Two round lenses form the eyes of a toy robot. They should look dark when off and glow when red, green or blue lamps light behind them.

Take as datum the ledge inside the black face plate on which the lens seats.

- Ahead of the ledge, the hole is 23.1 mm across at its front rim, 3.4 mm away, and slightly wider at the ledge.
- Behind the ledge there is a round recess of 25.6 mm.
- A reflector cup presses from behind. Its rim is 20.6 mm inside and 25.4 mm outside, and stops 1.2 mm behind the ledge.
- The lens should bulge out of the face, by no more than 5 mm beyond the rim.
- When a child forces the robot's arm up, the claw lands on the lens with up to 14 N.
- It must not come out to the front.
- 400,000 a year.

A claw striking a clear part rules out brittle plastics, so the lens is tinted polycarbonate, injection moulded in a polished tool. Whether the tint passes all three colours evenly is to be tested.

A flange of 25.4 mm, 1.2 mm thick, fills the space between ledge and cup. It is wider than the hole, so the lens can't leave to the front, and the cup keeps it from going back. No glue comes near the clear face.

The barrel is 23 mm across, with about 0.1 mm of play a side. It runs straight until 0.3 mm short of the rim, so the curve starts just inside the face and no edge stands out. From there the dome rises 4 mm and ends 3.7 mm beyond the rim.

The wall is about 1.2 mm in flange and barrel, and in the dome it grows from 1.3 mm at the crown to 1.4 mm at the edge, so it cools fairly evenly and shows no sink marks. The curve carries the claw's 14 N down to the flange better than a flat window would.

The part in build123d (millimetres):

```python
"""Eye dome. It stands on its flange's back; z points out of the face."""

from build123d import *

RIM_Y = -19.5
VISOR_Y = (-18.4, -17, -16.1)  # face, flange, back
EYE_D = 23
EYE_RISE = 4
EYE_FLANGE_D = 25.4
EYE_FLANGE_T = 1.2
EYE_WALL = 1.2

r, wall = EYE_D / 2, EYE_WALL
shoulder = EYE_FLANGE_T + VISOR_Y[2] - RIM_Y - 0.3
with BuildPart() as dome:
    with BuildSketch(Plane.XZ):
        with BuildLine():
            Polyline((r - wall - 0.1, shoulder - 0.8), (r - wall, 0), (EYE_FLANGE_D / 2, 0), (EYE_FLANGE_D / 2 - 0.03, EYE_FLANGE_T), (r, EYE_FLANGE_T), (r - 0.06, shoulder))
            TangentArc((0, shoulder + EYE_RISE), (r - 0.06, shoulder), tangent=(1, 0))
            Line((0, shoulder + EYE_RISE), (0, shoulder + EYE_RISE - 1.3))
            TangentArc((0, shoulder + EYE_RISE - 1.3), (r - wall - 0.1, shoulder - 0.8), tangent=(1, 0))
        make_face()
    revolve(axis=Axis.Z)

result = dome.part
```
